- Closes the port through which a shaft seal's fluid is topped up, and keeps an inner ring in line with that port.
- Distances in mm inward from the port's flat face.
- Port: flat face 20 across, sunk 1 into the round housing; recess 14 across and 1.55 deep for an O-ring 10 x 2; thread M10 x 1 to 15; drilled 9 to 18; then a 5 mm hole to 24.
- Inner ring: a pocket 5 across from 24 to 28. Allow 40 N sideways there.
- Outside: an M20 nut, 34.6 across corners, stands with its axis 29 from the port's axis. Up to 35 may stick out.
- Seals 3.5 bar and vacuum; solvent vapour.
- Taken out and refitted at service with an ordinary spanner.
- 120 a year.

One turned piece can do both jobs: a screw plug with a pin on its end. 316 resists the vapour, and hexagon bar of 15.875 gives the spanner its flats with no milling. The hexagon also covers the 14 recess all round, so its flat underside presses the O-ring home. Its corners stay almost 20 from the nut's axis, and the nut needs 17.3.

The thread is 11 long and ends at 13, short of the port's 15. A neck of 8.5 under the head lets the thread run out, so the head seats flat.

The pin is 4 across and ends at 27, about 3 into the pocket and 1 short of its floor. With 40 N about 12.5 beyond the thread, it bends at 40 × 12.5 / 6.3 = 79 MPa, which 316 carries.

Pin, seal face and thread are cut in one chucking, so the pin finds the 5 mm hole.

The part in FreeCAD (millimetres):

```python
"""Fill plug."""

import math

import FreeCAD as App
import Part
from FreeCAD import Vector

EDGE = 0.5  # chamfer on plain edges
PLUG_FLATS, PLUG_HEAD_D, PLUG_HEAD_H, PLUG_EDGE = 15.875, 19, 12, 1.5  # 5/8 inch hexagon bar, spanner 16
DOME_D, DOME_H, DOME_R = 10, 6, 4
PLUG_THREAD = 10
PLUG_L = 13
PLUG_NECK_D = 8.5
PLUG_NECK_L = 2
PIN_D, PIN_REACH = 4, 27


def rims(shape, z):
    """The circular edges at this height."""
    return [edge for edge in shape.Edges
            if isinstance(edge.Curve, Part.Circle) and abs(edge.Curve.Center.z - z) < 0.001]


def hexagon(flats, z):
    radius = flats / 2 / math.cos(math.radians(30))
    points = [Vector(radius * math.cos(math.radians(60 * i)), radius * math.sin(math.radians(60 * i)), z)
              for i in range(6)]
    return Part.Face(Part.makePolygon(points + points[:1]))


head = Part.makeCylinder(PLUG_HEAD_D / 2, PLUG_HEAD_H)
head = head.makeChamfer(PLUG_EDGE, rims(head, PLUG_HEAD_H))
head.rotate(Vector(0, 0, 0), Vector(0, 0, 1), 30)  # the seam falls on a flat, not on a corner
head = head.common(hexagon(PLUG_FLATS, 0).extrude(Vector(0, 0, PLUG_HEAD_H)))

dome = Part.makeCylinder(DOME_D / 2, DOME_H, Vector(0, 0, PLUG_HEAD_H))
dome = dome.makeFillet(DOME_R, rims(dome, PLUG_HEAD_H + DOME_H))

neck = Part.makeCylinder(PLUG_NECK_D / 2, PLUG_NECK_L, Vector(0, 0, -PLUG_NECK_L))
thread = Part.makeCylinder(PLUG_THREAD / 2, PLUG_L - PLUG_NECK_L, Vector(0, 0, -PLUG_L))
thread = thread.makeChamfer((PLUG_THREAD - PLUG_NECK_D) / 2, rims(thread, -PLUG_L))

pin = Part.makeCylinder(PIN_D / 2, PIN_REACH - PLUG_L, Vector(0, 0, -PIN_REACH))
pin = pin.makeChamfer(EDGE, rims(pin, -PIN_REACH))

result = head.multiFuse([dome, neck, thread, pin]).removeSplitter()
Part.show(result)
```
